An air tank at 11.5 bar needs a threaded port in the centre of each domed end, the lower one being its drain. The port takes a male G2 fitting to ISO 228-1 (major diameter 59.61 mm, pitch 2.309 mm) that seals with a washer on the port's outer face. The dome is 5 mm P355 steel with an outside radius of 485 mm; its hole will be cut to suit, and nothing at the joint may hold water back inside. At the hole's edge the lower dome is 181 mm above the floor, and the drain cock with its lever needs 152 mm below the port. The yearly need is 6,000.

A plain sleeve does the whole job, so it is faced, bored, threaded and parted off from heavy P355 tube, a steel that welds to the dome.

The outside is 73 mm, which leaves 6.7 mm of wall behind the thread. That wall replaces the metal cut from the dome: half the hole removes about 37 × 1.9 = 70 mm² that the pressure needs, and the first 20 mm of sleeve gives back 134 mm². It also leaves a flat ring 5.5 mm wide for the washer, between the small chamfers at the mouth and the outer edge.

The length is 31 mm. With 28 mm outside, the drain mouth stands 153 mm above the floor, which just clears the cock. The other 3 mm sit in the 5 mm wall, so the sleeve ends 2 mm short of the inner face and the seal weld inside dams no water. The thread runs right through.

The part in OpenSCAD (millimetres):

```openscad
// Crown socket. The washer's face lies on z = 0, mouth up, as on the upper dome; the drain is the same part turned over.

$fn = 192;

G2 = 59.61;
d = 73;
length = 31;  // ends 2 short of the inside, so that its seal weld dams no water
EDGE_BREAK = 0.8;
MOUTH_BREAK = 0.4;
eps = 0.01;

bore = G2 / 2;

module body() {
    translate([0, 0, -length])
        cylinder(h = length - EDGE_BREAK, r = d / 2);
    // the chamfered rim, sunk into the cylinder below it
    rotate_extrude()
        polygon([
            [0, -length / 2],
            [d / 2, -length / 2],
            [d / 2, -EDGE_BREAK],
            [d / 2 - EDGE_BREAK, 0],
            [0, 0]
        ]);
}

// threaded right through
module countersunk_hole() {
    translate([0, 0, -length - 1])
        cylinder(h = length + 2, r = bore);
    translate([0, 0, -MOUTH_BREAK])
        cylinder(h = MOUTH_BREAK + eps, r1 = bore, r2 = bore + MOUTH_BREAK + eps);
}

difference() {
    body();
    countersunk_hole();
}
```
